A track drive's bearing housing is bolted through the 1.9 mm steel side wall of a robot's hull, and this part reinforces the wall from inside; 200 are needed a year. Taken from the drive's axis, the housing has a 66 mm barrel, a 122 mm flange and six M8 screws on a 106 mm circle, starting level with the axis; a 25.4 mm tie tube to the opposite wall sits 56 mm behind and 123 mm above; the floor is 66 mm below, with a 3 mm inside bend, and the front wall is 71 mm ahead and leans 5°, its foot toward the axis. The track pulls with up to 1,600 N along the wall, 89 mm outside the wall's inner face, with 115 N m about the axis, outdoors.

The pull tries to tilt the housing in the wall: 1,600 N × 89 mm = 142 N m. Bending stiffness goes with thickness cubed, so a 4.76 mm plate is about 16 times as stiff as the 1.9 mm wall. It is S235, laser cut flat and welded in, then coated with the hull.

The outline reaches for whatever can hold its edges. It follows the leaning front wall, runs down to 62 mm below the axis, which backs the whole flange and still clears the floor's bend by 1 mm, and rises 143 mm to take in the tie tube. The upper corners are cut off where they would carry nothing, and all corners have 5 mm radii.

Barrel and tube holes have 0.3 mm of play; the six screw holes are 9 mm. A flat plate serves either side of the hull when turned over.

The part in build123d (millimetres):

```python
"""Doubler. The drive hangs on it. The floor, the front wall and the tie tube carry its edges.

x runs rearward from the drive's axis and y up from the ground, so the axis is at (0, 145)."""

from math import cos, radians, sin, tan
from build123d import *

HULL_T = 1.9
PLATE_T = 4.76
BEND_R = 3
CLEAR = {3: 3.4, 4: 4.5, 5: 5.5, 6: 6.6, 8: 9, 10: 11, 16: 17}
FLOOR_Z = 77
NOSE_X = -83
NOSE_Z = 257
LEAN = 5
INSIDE_Z = FLOOR_Z + HULL_T
PANEL_PLAY = 0.3
DOUBLER_X, DOUBLER_Z, DOUBLER_NOSE_Z, DOUBLER_CUT = 100, 288, 235, 20
TIE_AT = (56, 268)
TIE_D = 25.4
SPROCKET_Z = 145
FLANGE_CIRCLE = 106
BARREL_D = 66
UP = (Align.CENTER, Align.CENTER, Align.MIN)


def polar(r, angle):
    return r * cos(radians(angle)), r * sin(radians(angle))


def ring(circle, count, phase=0):
    return [polar(circle / 2, phase + 360 * k / count) for k in range(count)]


def front_x(z):
    return NOSE_X + (NOSE_Z - z) * tan(radians(LEAN))


FLANGE_HOLES = ring(FLANGE_CIRCLE, 6)


def rod(d, z0, z1, at=((0, 0),), mode=Mode.ADD):
    with Locations(*[(x, y, z0) for x, y in at]):
        Cylinder(d / 2, z1 - z0, align=UP, mode=mode)


def bore(d, z0, z1, at=((0, 0),)):
    rod(d, z0, z1, at, Mode.SUBTRACT)


low, top = INSIDE_Z + BEND_R + 1, TIE_AT[0] - 2 * DOUBLER_CUT
with BuildPart() as p:
    with BuildSketch() as outline:
        Polygon((front_x(low) + HULL_T + 1, low), (DOUBLER_X, low), (DOUBLER_X, DOUBLER_Z - DOUBLER_CUT), (DOUBLER_X - DOUBLER_CUT, DOUBLER_Z),
                (top, DOUBLER_Z), (front_x(DOUBLER_NOSE_Z) + HULL_T + 1, DOUBLER_NOSE_Z), align=None)
        fillet(outline.vertices(), 5)
    extrude(amount=PLATE_T)
    bore(BARREL_D + PANEL_PLAY, 0, PLATE_T, [(0, SPROCKET_Z)])
    bore(CLEAR[8], 0, PLATE_T, [(x, SPROCKET_Z + z) for x, z in FLANGE_HOLES])
    bore(TIE_D + PANEL_PLAY, 0, PLATE_T, [TIE_AT])

result = p.part
```
